- When a pool cleaner is lifted out, the water in its tub must run out through the floor. While the pump runs, the same openings must stay shut.
- Seat: underside of a flat ABS floor, 3 mm thick. Datum: the centre of the pattern on that underside.
- Openings: six round holes of 11 mm on a 15 mm radius, round one 6 mm hole at the datum that is free for holding the part.
- Closing: the pump's suction inside the tub. Opening: the weight of the water, about 1 kPa at 100 mm depth.
- Room: 16 mm down to the pool floor; 30 mm radius about the datum.
- Chlorinated water, sun and grit.
- Fitted by hand from below, without tools or loose parts.
- 40,000 a year.

Water must pass one way at a very low pressure: 1 kPa on six 11 mm holes pushes with only 0.6 N. A sprung plate would need several parts, so I use one umbrella of EPDM, which stands chlorine and sun.

The disc is 48 mm across. The holes reach out to a radius of 20.5 mm, so the rim seals on a 3.5 mm land beyond them. It thins from 3 mm in the middle to 1.2 mm at the rim, so that the edge bends first. Its upper face is flat, and suction pulls it against the floor.

A 6 mm stem fills the centre hole. Above the 3 mm floor a 7.4 mm barb holds it, and a tip tapering to 4 mm leads it in by hand. The valve hangs only 3 mm below the floor. It is pressed in a two-part mould, and the barb strips out because the rubber gives.

The model, in build123d:

```python
"""Drain valve. Umbrella valve: the pump sucks it shut, and the water's weight opens it when the cleaner is lifted out."""

from build123d import *

WALL = 3


def outline(plane, *corners):
    """A closed outline. A corner is (u, v), or (u, v) of a point on an arc and then of its end; a radius may follow."""
    ends = [corner[2:] if len(corner) > 3 else corner for corner in corners]
    with BuildSketch(plane) as sketch:
        with BuildLine():
            for start, end, corner in zip(ends[-1:] + ends, ends, corners):
                ThreePointArc(start[:2], corner[:2], end[:2]) if len(corner) > 3 else Line(start[:2], end[:2])
        make_face()
        for end in ends:
            if len(end) == 3:
                fillet(sketch.vertices().sort_by_distance((*end[:2], 0))[0], end[2])
    return sketch.sketch


def turned(*corners):
    """Revolves a half section, given as radius and height, about z."""
    revolve(outline(Plane.XZ, *corners), Axis.Z)


with BuildPart() as valve:
    turned((0, -3), (8, -3), (24, -1.2), (24, 0), (3, 0), (3, WALL), (3.7, WALL), (3.7, WALL + 1), (2, WALL + 5), (0, WALL + 5))

result = valve.part
```
